The driven gear of a servo gearbox meshes with a right-hand helical pinion of 15 teeth: normal module 1, 20 degree pressure angle, 19.2 degree helix, profile shift +0.3, face 18 mm, tooth thickness reduced by 0.08 mm. The axes are 36 mm apart. It sits on an 18 mm shaft seat, ground 0.03 mm over size, with a 6 mm wide key standing 2.5 mm above the seat; 16 mm of seat length is free, and the casing leaves 31 mm of radius. It must pass 24 N m at peak both ways, running in oil at 1,146 rpm, with total play at the teeth near 0.16 mm. The works cannot grind flanks. Plan for 3,000 a year.

With the centres at 36 mm and the pinion given, 53 left-hand teeth fit, shifted by -0.3 to balance the pinion's +0.3. The tip circle is 57.5 mm, inside the casing's 62 mm.

With 3 % lost in the gearbox, peak tooth force is 24 N m / (0.97 x 28.06 mm) = 882 N, or 55 N per mm of the 16 mm face. On such a small pinion that means high contact stress, so the wheel is 16MnCr5, hobbed and case hardened. The flanks stay as hardened. Each tooth is thinned by 0.08 mm to leave room for distortion, and that uses up the play allowed. Tooth ends are chamfered by 0.8 mm, which protects hard corners as the gears are slid together.

The body is a plain disc. Its bore is ground after hardening for the press fit. The broached keyway reaches 11.8 mm from the centre, 0.3 mm clear of the key's top, so the key drives on its sides.

The part in CadQuery (millimetres):

```python
"""Wheel."""

from math import acos, atan, cos, degrees, pi, radians, sin, tan
import cadquery as cq

WHEEL_KEY = (6, 14, 3.5)
CENTRES = 36
MODULE, PINION_TEETH, WHEEL_TEETH, PRESSURE_ANGLE = 1, 15, 53, 20
HELIX = degrees(acos(MODULE * (PINION_TEETH + WHEEL_TEETH) / (2 * CENTRES)))
PROFILE_SHIFT, BACKLASH = 0.3, 0.08  # each gear's share of the backlash, wide enough for flanks that are hardened and not ground
TOOTH_CHAMFER = 0.8
WHEEL_FACE = 16
WHEEL_BORE = 18
WHEEL_EDGE = 0.4
WHEEL_KEYWAY_TOP = 11.8


def half_section(points):
    return cq.Workplane("XZ").polyline(points).close()


def gear_radii(teeth, shift):
    """Pitch, root and tip radius."""
    pitch = MODULE * teeth / cos(radians(HELIX)) / 2
    return pitch, pitch + MODULE * (shift - 1.25), pitch + MODULE * (shift + 1)


def gear_twist(teeth, width):
    return degrees(width * tan(radians(HELIX)) / gear_radii(teeth, 0)[0])


def gear_teeth(teeth, shift, width, hand):
    """A helical involute gear with chamfered tooth ends, from z = 0, where a tooth stands on +X; hand is 1 for right and -1 for left."""
    pitch, root, tip = gear_radii(teeth, shift)
    pressure = atan(tan(radians(PRESSURE_ANGLE)) / cos(radians(HELIX)))
    base = pitch * cos(pressure)
    half_tooth = (pi / 2 + 2 * shift * tan(radians(PRESSURE_ANGLE))) / teeth - BACKLASH / (2 * pitch)

    def involute(angle):
        return tan(angle) - angle

    def polar(r, angle):
        return r * cos(angle), r * sin(angle)

    def flank(r, k, side):
        return polar(r, 2 * pi * k / teeth + side * (half_tooth + involute(pressure) - involute(acos(min(base / r, 1)))))

    radii = [root + (tip - root) * k / 6 for k in range(7)]
    section = cq.Workplane("XY")
    for k in range(teeth):
        section = (
            section.spline([flank(r, k, -1) for r in radii])
            .threePointArc(polar(tip, 2 * pi * k / teeth), flank(tip, k, 1))
            .spline([flank(r, k, 1) for r in radii[::-1]])
            .threePointArc(polar(root, 2 * pi * (k + 0.5) / teeth), flank(root, k + 1, -1))
        )
    gear = section.close().twistExtrude(width, hand * gear_twist(teeth, width))
    for z, way in ((0, 1), (width, -1)):
        corners = [(tip - TOOTH_CHAMFER - 1, z - way), (tip + 1, z - way), (tip + 1, z + way * (TOOTH_CHAMFER + 1))]
        gear = gear.cut(half_section(corners).revolve(360, (0, 0), (0, 1)))
    return gear


bore = WHEEL_BORE / 2
bore_section = half_section([
    (0, 0),
    (bore + WHEEL_EDGE, 0),
    (bore, WHEEL_EDGE),
    (bore, WHEEL_FACE - WHEEL_EDGE),
    (bore + WHEEL_EDGE, WHEEL_FACE),
    (0, WHEEL_FACE),
])
keyway = cq.Workplane("XY").box(WHEEL_KEYWAY_TOP, WHEEL_KEY[0], WHEEL_FACE, centered=(False, True, False))

result = (
    gear_teeth(WHEEL_TEETH, -PROFILE_SHIFT, WHEEL_FACE, -1)
    .cut(bore_section.revolve(360, (0, 0), (0, 1)))
    .cut(keyway)
)
```
